A small fan motor needs one part that holds both bearings in line and carries the stator. Heights z are along the axis from the fan's outlet face.

- Two bearings, 8 mm outside and 4 mm wide, at z = 2.4 to 6.4 and 11.6 to 15.6. A 3 N preload pushes their outer rings toward each other. One enters from each end.
- The plastic motor base is moulded round the tube from z = 0.3 to 6 and must hold it against 30 N and 11 N mm.
- The stator has a 9.6 mm bore and sits at z = 9.5 to 17.5. It is pushed on from the inlet end and must stay put. An insulator with an 11.2 mm bore lies just below it.
- The rotor's hub boss, 7.2 mm across, reaches down inside the tube to z = 18.4.
- The rotor's flat end is at z = 21.4. Pushed 0.4 mm toward the outlet, it must land on this tube with 30 N.
- 200,000 a year.

Alignment of the two seats comes first, so the tube is turned from brass C360 bar with both seats bored in one chucking.

A 6.8 mm bore between the seats leaves a 0.6 mm shoulder for each outer ring. The rear seat is 8.00 mm, for a push fit by hand; the front one is 7.99 mm, for a light press. Above the front seat the bore opens to 8.1 mm, which lets the bearing drop freely to its seat and clears the hub boss.

Outside, a 10.6 mm foot locks into the plastic, by a groove along the axis and by the plastic's shrinkage against turning. Its shoulder at z = 9.5 stops the stator. A knurled band, 9.65 mm across and 2 mm high, grips the stator's bore with 0.05 mm of interference. The band ends just below the front seat, where the wall is 1.4 mm thick instead of 0.75, so pressing doesn't squeeze the bearing.

The tube ends at z = 21.0, 0.4 mm short of the rotor.

The part in CadQuery (millimetres):

```python
"""Bearing tube."""

import cadquery as cq

LABEL_DEPTH = 0.3
HUB_TOP = 24
HUB_WALL = 1.2
BEARING_D = 8
BEARING_W = 4
BEARING_Z = (2.4, 11.6)
SPRING_Z = BEARING_Z[1] + BEARING_W
TUBE_FOOT_D, TUBE_D, TUBE_BORE, TUBE_CHAMFER = 10.6, 9.5, 6.8, 0.3
TUBE_GROOVE_D, TUBE_GROOVE = 10, (2.5, 3.8)
BAND_D, BAND_H = 9.65, 2  # knurled; it grips the stator between the bearings, where the tube's wall is thick
SEAT_D = (BEARING_D, BEARING_D - 0.01)  # the rear bearing is pushed in by hand, the front one lightly pressed
RELIEF_D, RELIEF_Z = 8.1, SPRING_Z + 0.5  # the front bearing drops freely as far as its seat
END_PLAY = 0.4  # a push on the hub lands the cup on the tube's end before anything else meets
STACK_Z = 9.5
CUP_T = 1.4
CUP_TOP = HUB_TOP - HUB_WALL
TUBE_TOP = CUP_TOP - CUP_T - END_PLAY


def turned(*points):
    """The solid of revolution of an outline of (r, z) points."""
    return cq.Workplane("XZ").polyline(points).close().revolve(360, (0, 0, 0), (0, 1, 0))


def tube_envelope():
    """The tube's outside: a grooved foot in the base, a shoulder under the stator, and the band that the stator is pressed on."""
    foot, band, pilot, groove, c = TUBE_FOOT_D / 2, BAND_D / 2, TUBE_D / 2, TUBE_GROOVE_D / 2, TUBE_CHAMFER
    return turned((0, LABEL_DEPTH), (foot, LABEL_DEPTH), (foot, TUBE_GROOVE[0]), (groove, TUBE_GROOVE[0]), (groove, TUBE_GROOVE[1]), (foot, TUBE_GROOVE[1]),
                  (foot, STACK_Z), (band, STACK_Z), (band, STACK_Z + BAND_H - c), (pilot, STACK_Z + BAND_H), (pilot, TUBE_TOP - c), (pilot - c / 2, TUBE_TOP), (0, TUBE_TOP))


rear, front, bore, relief = SEAT_D[0] / 2, SEAT_D[1] / 2, TUBE_BORE / 2, RELIEF_D / 2
c, shoulder = TUBE_CHAMFER, BEARING_Z[0] + BEARING_W
result = tube_envelope().cut(
    turned((0, LABEL_DEPTH), (rear + c, LABEL_DEPTH), (rear, LABEL_DEPTH + c), (rear, shoulder), (bore, shoulder), (bore, BEARING_Z[1]), (front, BEARING_Z[1]),
           (front, RELIEF_Z), (relief, RELIEF_Z + c), (relief, TUBE_TOP - c), (rear + c, TUBE_TOP), (0, TUBE_TOP)))
```
